A small satellite receiver stands on a short mast above one arm of a spraying drone, and this part fixes the mast to the arm. The arm is a plain aluminium tube, 35 mm in diameter, which must not be drilled; the part can be slid on from its end. Upward it must offer the mast a level seat for a 15 mm foot with an M5 stud 7 mm long. A spray hose runs along under the arm, and its top is 21.5 mm below the tube's axis. Mast and receiver weigh under 60 g together, but the arm vibrates, and the compass in the receiver must not turn. The place is open to rain and chemicals. One is fitted to each aircraft, 300 a year.

The tube may not be drilled, so the part has to grip it: a slit ring, milled from 6061 aluminium and 16 mm wide. At 300 a year it needs no tool of its own.

The ring's bore is 35.2 mm, which slides over the tube, and its outside is 42 mm, which clears the hose by 0.5 mm. On one side a 4.4 mm slit runs between two ears, each 5 mm thick. An M3 screw, 27 mm from the axis, passes through the upper ear and threads into the lower one, so no nut can be lost.

On top, a 16 mm wide block rises to 27 mm above the axis and takes the mast's 15 mm foot. Its M5 thread is 9.4 mm long, so the 7 mm stud ends 2.4 mm short of the bore, and the mast tightens on its foot.

The model, in FreeCAD:

```python
"""Mast clamp."""

import math
import FreeCAD as App
import Part
from FreeCAD import Vector

PLAY = 0.2  # of a tube in its socket
CLEAR = {3: 3.2, 4: 4.2, 5: 5.3, 6: 6.1}  # close clearance holes
ARM_D = 35
KNUCKLE_D = 42
MAST_FOOT = 27
MAST_CLAMP_L, MAST_EAR = 16, 27


def rod(d, length, at=(0, 0, 0)):
    return Part.makeCylinder(d / 2, length, Vector(*at))


SLIT = 4.4
MAST_EAR_T = 5
FILLET = 2.2


def point(y, z):
    return Vector(-MAST_CLAMP_L / 2, y, z)


def line(*points):
    return [Part.makeLine(a, b) for a, b in zip(points, points[1:])]


def arc(start, end, centre):
    """The shorter arc from start to end."""
    middle = (start - centre) + (end - centre)
    middle.normalize()
    return Part.Arc(start, centre + middle * (start - centre).Length, end).toShape()


knuckle_r = KNUCKLE_D / 2
bore_r = (ARM_D + PLAY) / 2
foot_y = MAST_CLAMP_L / 2
ear_end = -(MAST_EAR + 4)
ear_z = SLIT / 2 + MAST_EAR_T
slit_y = -math.sqrt(bore_r**2 - (SLIT / 2) ** 2)

# centres of the fillets at the foot and at the ears, and their ends on the knuckle
foot_cy = foot_y + FILLET
foot_cz = math.sqrt((knuckle_r + FILLET) ** 2 - foot_cy**2)
ear_cz = ear_z + FILLET
ear_cy = -math.sqrt((knuckle_r + FILLET) ** 2 - ear_cz**2)
k = knuckle_r / (knuckle_r + FILLET)

ear_top = point(k * ear_cy, k * ear_cz)
ear_bottom = point(k * ear_cy, -k * ear_cz)
foot_left = point(-k * foot_cy, k * foot_cz)
foot_right = point(k * foot_cy, k * foot_cz)

edges = line(point(slit_y, SLIT / 2), point(ear_end, SLIT / 2), point(ear_end, ear_z), point(ear_cy, ear_z))
edges.append(arc(point(ear_cy, ear_z), ear_top, point(ear_cy, ear_cz)))
edges.append(arc(ear_top, foot_left, point(0, 0)))
edges.append(arc(foot_left, point(-foot_y, foot_cz), point(-foot_cy, foot_cz)))
edges += line(point(-foot_y, foot_cz), point(-foot_y, MAST_FOOT), point(foot_y, MAST_FOOT), point(foot_y, foot_cz))
edges.append(arc(point(foot_y, foot_cz), foot_right, point(foot_cy, foot_cz)))
edges.append(Part.Arc(foot_right, point(knuckle_r, 0), ear_bottom).toShape())
edges.append(arc(ear_bottom, point(ear_cy, -ear_z), point(ear_cy, -ear_cz)))
edges += line(point(ear_cy, -ear_z), point(ear_end, -ear_z), point(ear_end, -SLIT / 2), point(slit_y, -SLIT / 2))
edges.append(Part.Arc(point(slit_y, -SLIT / 2), point(bore_r, 0), point(slit_y, SLIT / 2)).toShape())

section = Part.Face(Part.Wire(edges))
clamp = section.extrude(Vector(MAST_CLAMP_L, 0, 0))
clamp = clamp.cut(rod(5, MAST_FOOT))
clamp = clamp.cut(rod(CLEAR[3], 20, (0, -MAST_EAR, 0)))
clamp = clamp.cut(rod(3, 20, (0, -MAST_EAR, -20)))

result = clamp
Part.show(result)
```
